- Closes a servo motor's rear: holds the rear bearing, encoder and two connectors.
- Datum: joint face, rearward positive; connectors at 180°.
- Motor body: bore 78.00; M4 threads on a 93 mm circle at 30, 120, 240, 330°, screwed from behind.
- Bearing: 32 x 10 mm, from -6.4, sliding, with wave springs 2.4 high behind it; 161 N across.
- Encoder: 36.8 mm, on a floor at 9, top at 33.7; M3 screws at radius 28, 0 and 180°.
- Two sockets end at 8.0, centred at radius 27.6: 16.2 x 7.2 across the radius at 248°, 8.2 x 6.2 along it at 121.5°.
- Connectors: seats 44.3 from the axis, centres at 18.6, 38.6 apart; M3 on 22.6 squares; plugs up to 14 mm wide pass in.
- Cover: seat at 35.6, spigot 76 x 3.1, O-ring of 1.5 mm cord, four M3.5 screws.
- One M4 earth screw.
- IP66; 5,000 a year.

Two rooms back to back, with a wall between them, suit a casting. I use A356 in a gravity die that parts on the joint face, and one slide cores both connector ports at 18 mm. Turning from each side then gives the spigot, bearing seat, encoder floor and cover seat.

The wall runs from 6 to 9 mm. Its windows clear the sockets by at least 0.7 mm all round and widen toward the motor, so they lead the sockets in as the housing is pushed on.

The bearing seat is 32.02 mm, for sliding. A groove in it takes an O-ring that keeps the outer ring from turning when the aluminium is warm. Encoder and earth screws have bosses tied to the wall.

The connector pad stands 0.5 mm above its deck, so one milling pass makes both sealing faces. A 1.2 mm recess holds the cover's O-ring, and a small notch lets a blade lift the cover.

The model, in build123d:

```python
"""Rear housing."""

from functools import cache
from math import cos, radians, sin, tan
from build123d import *

STOCK, CAST_R = 1, 1.5  # machining stock and inside corners of the castings
BODY = 88.6
BODY_FLAT = 54
BODY_ROUND = 85
BORE = 78
SPIGOT_D = 77.96
SPIGOT_L = 5.5
SPIGOT_BORE = 70
CORD_GROOVE_W = 2
CORD_GROOVE_AT = 1.5
CORD_SQUEEZED = 1.2
SCREW_CIRCLE = 93
LUG_T = 3.5
REAR_SCREWS = (30, 120, 240, 330)
M4_CLEAR = 4.5
PITCH = {3: 0.5, 3.5: 0.6, 4: 0.7, 5: 0.8, 6: 1}
TAP_DRILL = {3: 2.5, 3.5: 2.9, 4: 3.3, 5: 4.2}
REAR_L = 35.6
REAR_ROUND, REAR_TOP, REAR_FAR, FAR_HALF, DECK_HALF = 41.3, 42.8, 43.8, 16.7, 34.6
TOP_NEAR, TOP_FAR, REAR_DRAFT = -17, 26.8, 1
LAND_HALF, LAND_DEPTH = 13, 1
DECK, DECK_EDGE = BODY / 2, 0.8
PAD_SIZE, PAD_CORNER, PAD_H = (31.8, 68), 1.5, 0.5  # the connectors' seat stands on the deck
PRY_AT, PRY_SIZE, PRY_DEPTH = -41.9, (4.5, 2), 1  # a blade lifts the cover here
REAR_BEARING, REAR_BEARING_AT = (12, 32, 10), -6.4  # 6201
REAR_SEAT_D = 32.02
REAR_HUB_D = 40
REAR_HUB_END = -7
CREEP_RING_AT = REAR_BEARING_AT + REAR_BEARING[2] / 2  # an O-ring keeps the sliding outer ring from turning in the warm seat
WALL_FROM, WALL_TO, WALL_BORE, ROOM_D, MOUTH_D, MOUTH_L = 6, 9, 22, 72, 76.4, 3.6
SOCKET_R, POWER_SOCKET, SWITCH_SOCKET, WINDOW_PLAY = 27.6, 248, 121.5, 0.7  # where the stator's sockets stand in the bearing wall
PORT_AT, PORT_PITCH = 18.6, 38.6
PORT_D, PORT_L, FLOOR_D = 18, 23, 67  # each plug passes its port
EARTH_R, EARTH_ANGLE, BOSS_D, BOSS_END = 29, 310, 9, -3
COVER_SEAL_D = 80.2
MOUNT_THREAD_L = 4.6
EARTH_THREAD_L = 8.5
COVER_SCREWS = [(-34, 29), (-34, -29), (23.1, 38.6), (23.1, -38.6)]
COVER_THREAD_L = 7.5
POWER_PLUG = (9, 14, 5)
SWITCH_PLUG = (9, 6, 4)
SOCKET_WALL = 1.1
MOUNT_R = 28
MOUNT_ANGLES = (0, 180)
BASE_HOLES = 22.6
BASE_THREAD_L = 6.3
HIGH = (Align.CENTER, Align.CENTER, Align.MAX)


def polar(r, angle):
    return r * cos(radians(angle)), r * sin(radians(angle))


def lean(height, angle):
    return height * tan(radians(angle))


def outline(corners, plane=Plane.XY):
    """A closed sketch through corners (u, v) or (u, v, radius)."""
    with BuildSketch() as sketch:
        with BuildLine():
            Polyline(*[c[:2] for c in corners], close=True)
        make_face()
        for u, v, radius in (c for c in corners if len(c) == 3):
            fillet(sketch.vertices().sort_by_distance((u, v, 0))[0], radius)
    face = sketch.face()
    return plane * (face if face.normal_at().Z > 0 else -face)


def half_section(*corners):
    """Corners (r, z) or (r, z, radius), to be revolved about z."""
    return outline(corners, Plane.XZ)


def round_corners(sketch, outside, inside, nearest=None):
    """Rounds the sketch's convex and concave corners; those farthest toward -x may have a radius of their own."""
    near = sketch.vertices().group_by(Axis.X)[0] if nearest else []
    face = sketch.face()
    convex = lambda v: sum(face.is_inside(Vector(v) + Vector(*polar(0.2, 45 * k + 10))) for k in range(8)) < 4
    for corner, radius in [(Vector(v), nearest if v in near else outside if convex(v) else inside) for v in sketch.vertices()]:
        fillet(sketch.vertices().sort_by_distance(corner)[0], radius)


def drilled_depth(d, depth):
    """How far the tap drill's point goes for a thread of that depth."""
    return depth + 1.5 * PITCH[d] + 0.2 + lean(TAP_DRILL[d] / 2, 20)


@cache
def tapped(d, depth):
    """A tapped hole that runs to -z, with the tap drill's end beyond it."""
    core, point = TAP_DRILL[d] / 2, drilled_depth(d, depth)
    with BuildPart() as hole:
        revolve(half_section((0, 0), (d / 2, 0), (d / 2, -depth), (core, -depth), (core, lean(core, 20) - point), (0, -point)), Axis.Z)
    return hole.part


def spigot_groove(start, way):
    """Half section of the O-ring groove on a spigot that leaves z = start along way."""
    near, far, floor = start + way * CORD_GROOVE_AT, start + way * (CORD_GROOVE_AT + CORD_GROOVE_W), BORE / 2 - CORD_SQUEEZED
    return half_section((floor, near), (BORE / 2, near), (BORE / 2, far), (floor, far))


def rear_profile(z, near=DECK - PAD_H, edge=DECK_EDGE):
    """The rear housing's outline at z: a drum with the connector deck and three blocks, all widening to the front."""
    part = (REAR_L - z) / REAR_L
    grow = lean(REAR_L - z, REAR_DRAFT)
    top, far, drum = (a + (b - a) * part for a, b in ((REAR_TOP, BODY / 2), (REAR_FAR, BODY / 2 + 0.1), (REAR_ROUND, BODY_ROUND / 2)))
    with BuildSketch() as sketch:
        Circle(drum)
        Rectangle(near, 2 * (DECK_HALF + grow), align=(Align.MAX, Align.CENTER))
        Rectangle(far, 2 * (FAR_HALF + grow), align=(Align.MIN, Align.CENTER))
        with Locations(((TOP_NEAR + TOP_FAR) / 2, 0)):
            Rectangle(TOP_FAR - TOP_NEAR + 2 * grow, 2 * top)
        round_corners(sketch, 1.8, 1.5, nearest=edge)
    return Plane.XY.offset(z) * sketch.face()


def screw_lug():
    """The lug of a rear screw, over one of the motor body's M4 threads."""
    return outline([(BODY_ROUND / 2 - 9, FAR_HALF - 2), (BODY / 2 - 0.2, FAR_HALF - 2), (BODY / 2 - 0.2, BODY_FLAT / 2, 1), (BODY_ROUND / 2 - 11, BODY_FLAT / 2)])


def land_recess(side):
    """The sunk land on the top (side 1) or bottom (-1); it fades out toward the cover."""
    floor = BODY / 2 - LAND_DEPTH
    return loft([outline([(-half, side * low), (half, side * low), (half + 3, side * (low + 3)), (half + 3, side * 70), (-half - 3, side * 70), (-half - 3, side * (low + 3))],
                         Plane.XY.offset(z)) for z, half, low in ((-STOCK, LAND_HALF + 0.5, floor - 0.3), (REAR_L - 4, LAND_HALF, floor + 0.1))], ruled=True, mode=Mode.PRIVATE)


def deck_plane(side):
    """Where a connector stands, in the rear housing: side 1 is the feedback's, -1 the power's."""
    return Plane((-DECK, side * PORT_PITCH / 2, PORT_AT), x_dir=(0, 0, 1), z_dir=(-1, 0, 0))


@cache
def port_core():
    """The way for a connector's leads, from the deck into the encoder's room."""
    with BuildPart() as core:
        with Locations((0, 0, STOCK)):
            Cone(PORT_D / 2 - 0.8, PORT_D / 2, PORT_L + STOCK, align=HIGH)
    return core.part


def socket_size(plug_size):
    """Wide and thick, over the walls."""
    return [size + 2 * SOCKET_WALL for size in plug_size[1:]]


def socket_places():
    """On the motor's section: the power socket lies across the radius, the switches' along it; x is the width."""
    return [(Rot(Z=POWER_SOCKET) * Pos(SOCKET_R) * Rot(Z=90), POWER_PLUG), (Rot(Z=SWITCH_SOCKET) * Pos(SOCKET_R), SWITCH_PLUG)]


def rear_room():
    """Half section of the encoder's room as cast."""
    floor, rim = WALL_TO + STOCK, REAR_L + STOCK
    return half_section((0, floor), (ROOM_D / 2 - lean(rim - floor, 2), floor, 1.5), (ROOM_D / 2, rim), (0, rim))


@cache
def rear_casting():
    """The rear housing as it leaves the die, which parts on the joint face; a slide cores the two ports."""
    spigot, room, tip, seat, hub = SPIGOT_D / 2 + STOCK, SPIGOT_BORE / 2, -SPIGOT_L - STOCK, REAR_SEAT_D / 2 - STOCK, REAR_HUB_END - STOCK
    recesses = [land_recess(1), land_recess(-1)]
    with BuildPart() as casting:
        loft([rear_profile(-STOCK), rear_profile(REAR_L + STOCK)], ruled=True)
        add(recesses, mode=Mode.SUBTRACT)
        with BuildSketch(Plane((PAD_H - DECK, 0, PORT_AT), x_dir=(0, 0, 1), z_dir=(-1, 0, 0))):
            RectangleRounded(*PAD_SIZE, PAD_CORNER)
        extrude(amount=PAD_H + STOCK, taper=3)
        with BuildSketch(Plane.XY.offset(-STOCK)) as lugs:
            add(screw_lug())
            add(screw_lug(), rotation=90)
            mirror(lugs.sketch, Plane.XZ)
        extrude(amount=LUG_T + STOCK, taper=2.5)
        revolve(half_section((0, -STOCK), (spigot + 0.2, -STOCK), (spigot, tip), (0, tip)), Axis.Z)
        revolve(half_section((0, tip), (room + 0.3, tip), (room - 0.3, WALL_FROM, 2), (0, WALL_FROM)), Axis.Z, mode=Mode.SUBTRACT)
        revolve(half_section((0, hub), (REAR_HUB_D / 2, hub), (REAR_HUB_D / 2 + 0.6, WALL_FROM, 1.5), (REAR_HUB_D / 2 + 3, WALL_FROM), (REAR_HUB_D / 2 + 3, WALL_TO), (0, WALL_TO)), Axis.Z)
        with BuildSketch(Plane.XY.offset(BOSS_END)):  # bosses of the encoder's and the earth screw, each tied to the wall
            for angle, r in (*[(a, MOUNT_R) for a in MOUNT_ANGLES], (EARTH_ANGLE, EARTH_R)):
                with Locations(polar((r + room + 1.5) / 2, angle)):
                    SlotCenterToCenter(room + 1.5 - r, BOSS_D, rotation=angle)
            Circle(room + 1.5, mode=Mode.INTERSECT)
        extrude(amount=WALL_FROM + 0.5 - BOSS_END, taper=-3)
        revolve(half_section((0, hub), (seat, hub), (seat - 0.5, WALL_FROM - STOCK, CAST_R), (WALL_BORE / 2 + 0.3, WALL_FROM - STOCK),
                             (WALL_BORE / 2, WALL_TO + STOCK), (0, WALL_TO + STOCK)), Axis.Z, mode=Mode.SUBTRACT)
        revolve(rear_room(), Axis.Z, mode=Mode.SUBTRACT)
        with BuildSketch(Plane.XY.offset(WALL_TO + STOCK)):  # the sockets' windows widen toward the stator and lead them in
            for place, size in socket_places():
                with Locations(place):
                    RectangleRounded(*[side + 2 * WINDOW_PLAY for side in socket_size(size)], CAST_R)
        extrude(amount=WALL_FROM - WALL_TO - STOCK - 2, taper=-4, mode=Mode.SUBTRACT)
        with Locations(deck_plane(1), deck_plane(-1)):
            add(port_core(), mode=Mode.SUBTRACT)
    return casting.part


def rear_front_cut():
    """Turned from the motor side: joint face, spigot and bearing seat with its O-ring's groove."""
    spigot, seat = SPIGOT_D / 2, REAR_SEAT_D / 2
    near, far, floor = CREEP_RING_AT - CORD_GROOVE_W / 2, CREEP_RING_AT + CORD_GROOVE_W / 2, REAR_BEARING[1] / 2 + CORD_SQUEEZED
    return half_section((0, -10), (65, -10), (65, 0), (spigot, 0), (spigot, 0.5 - SPIGOT_L), (spigot - 0.5, -SPIGOT_L), (30, -SPIGOT_L), (30, REAR_HUB_END),
                        (seat + 0.5, REAR_HUB_END), (seat, REAR_HUB_END + 0.5), (seat, near), (floor, near), (floor, far), (seat, far), (seat, WALL_FROM), (0, WALL_FROM))


def rear_back_cut():
    """Turned from the cover side: the encoder's floor, the cover's seat and its O-ring's."""
    mouth, floor, seal = MOUTH_D / 2, FLOOR_D / 2, REAR_L - CORD_SQUEEZED
    return half_section((0, WALL_TO), (floor, WALL_TO), (floor, REAR_L - MOUTH_L), (mouth, REAR_L - MOUTH_L), (mouth, seal), (COVER_SEAL_D / 2, seal),
                        (COVER_SEAL_D / 2, REAR_L), (65, REAR_L), (65, REAR_L + 2), (0, REAR_L + 2))


with BuildPart() as housing:
    add(rear_casting())
    for cut in (rear_front_cut(), rear_back_cut(), spigot_groove(0, -1)):
        revolve(cut, Axis.Z, mode=Mode.SUBTRACT)
    split(bisect_by=Plane.YZ.offset(-DECK), keep=Keep.TOP)  # the pad is milled flat for the connectors' seals
    with BuildSketch(Plane.XY.offset(REAR_L)):
        with Locations((PRY_AT, 0)):
            SlotOverall(*PRY_SIZE, rotation=90)
    extrude(amount=-PRY_DEPTH, mode=Mode.SUBTRACT)
    with Locations(*[(*polar(SCREW_CIRCLE / 2, a), LUG_T / 2) for a in REAR_SCREWS]):
        Hole(M4_CLEAR / 2, LUG_T)
    with Locations(*[(x, y, REAR_L) for x, y in COVER_SCREWS]):
        add(tapped(3.5, COVER_THREAD_L), mode=Mode.SUBTRACT)
    with Locations(*[(*polar(MOUNT_R, a), WALL_TO) for a in MOUNT_ANGLES]):
        add(tapped(3, MOUNT_THREAD_L), mode=Mode.SUBTRACT)
    with Locations((*polar(EARTH_R, EARTH_ANGLE), WALL_TO)):
        add(tapped(4, EARTH_THREAD_L), mode=Mode.SUBTRACT)
    with Locations(deck_plane(1), deck_plane(-1)):
        with GridLocations(BASE_HOLES, BASE_HOLES, 2, 2):
            add(tapped(3, BASE_THREAD_L), mode=Mode.SUBTRACT)

result = housing.part
```
